These sheets, bonded into a pack 6 mm high, form the stator core of a brushless motor with 12 coils and 14 magnets that turns at about 28,000 rpm in a racing quadcopter. The pack slides over a 10.8 mm tube with a round groove of 1.25 mm radius, centred 6.35 mm from the axis, and has to pass 0.155 N m into it; the magnets' faces turn at a radius of 11.7 mm. Each coil is wound with 0.6 mm wire through the gaps between the teeth, after the pack has had a 0.15 mm insulating coat. Four motors an aircraft and 1,500 aircraft a year make 6,000 packs.

Seven pole pairs at 28,000 rpm take the field through 3,300 cycles a second, so the sheet is only 0.2 mm thick; eddy loss rises with the square of thickness. At thirty sheets a pack, or 180,000 a year, a progressive die pays its way, and 0.2 mm fillets in the slots spare the punches' corners.

The sheet is 23 mm across, which leaves about 0.2 mm to the magnets. Twelve teeth, 1.8 mm wide, end in shoes 4.5 mm wide. The gap between shoes is about 1.2 mm at its narrowest and 0.9 mm once coated, so the 0.6 mm wire passes.

The yoke is 0.95 mm wide. It carries half a tooth's flux each way, for which 0.9 mm matches the tooth. The 10.9 mm bore leaves room for adhesive. A round key at the root of one tooth fits the tube's groove with 0.05 mm of play and lines up all thirty sheets.

The part in CadQuery (millimetres):

```python
"""Lamination."""

import math
import cadquery as cq

TUBE_D = 10.8
KEYWAY_D, KEYWAY_DEPTH, KEY_PLAY = 2.5, 0.3, 0.05  # a round groove along the tube takes the key of each sheet
KEYWAY_R = (TUBE_D + KEYWAY_D) / 2 - KEYWAY_DEPTH
STATOR_D = 23
STATOR_BORE = 10.9
STATOR_YOKE_D = 12.8
SHEET_T = 0.2
TEETH = 12
TOOTH_W, SHOE_R, SHOE_W, SLOT_FILLET = 1.8, 10.5, 4.5, 0.2


def stator_star():
    """Yoke, teeth and shoes."""
    half_tooth, half_shoe = TOOTH_W / 2, SHOE_W / 2
    rim_x = math.sqrt((STATOR_D / 2) ** 2 - half_shoe**2)
    tooth = (
        cq.Workplane("XY")
        .moveTo(STATOR_BORE / 2, -half_tooth)
        .lineTo(SHOE_R, -half_tooth)
        .lineTo(SHOE_R, -half_shoe)
        .lineTo(rim_x, -half_shoe)
        .threePointArc((STATOR_D / 2, 0), (rim_x, half_shoe))
        .lineTo(SHOE_R, half_shoe)
        .lineTo(SHOE_R, half_tooth)
        .lineTo(STATOR_BORE / 2, half_tooth)
        .close()
        .extrude(SHEET_T)
    )
    star = cq.Workplane("XY").circle(STATOR_YOKE_D / 2).extrude(SHEET_T)
    for k in range(TEETH):
        star = star.union(tooth.rotate((0, 0, 0), (0, 0, 1), 360 / TEETH * k))
    # every corner of the slots, but not those on the rim
    return (
        star.edges("|Z")
        .filter(lambda e: math.hypot(e.Center().x, e.Center().y) < STATOR_D / 2 - 0.1)
        .fillet(SLOT_FILLET)
    )


# key, at the root of a tooth
key = cq.Workplane("XY").center(KEYWAY_R, 0).circle(KEYWAY_D / 2 - KEY_PLAY).extrude(SHEET_T)
bore = cq.Workplane("XY").circle(STATOR_BORE / 2).extrude(SHEET_T).cut(key)

result = stator_star().cut(bore)
```
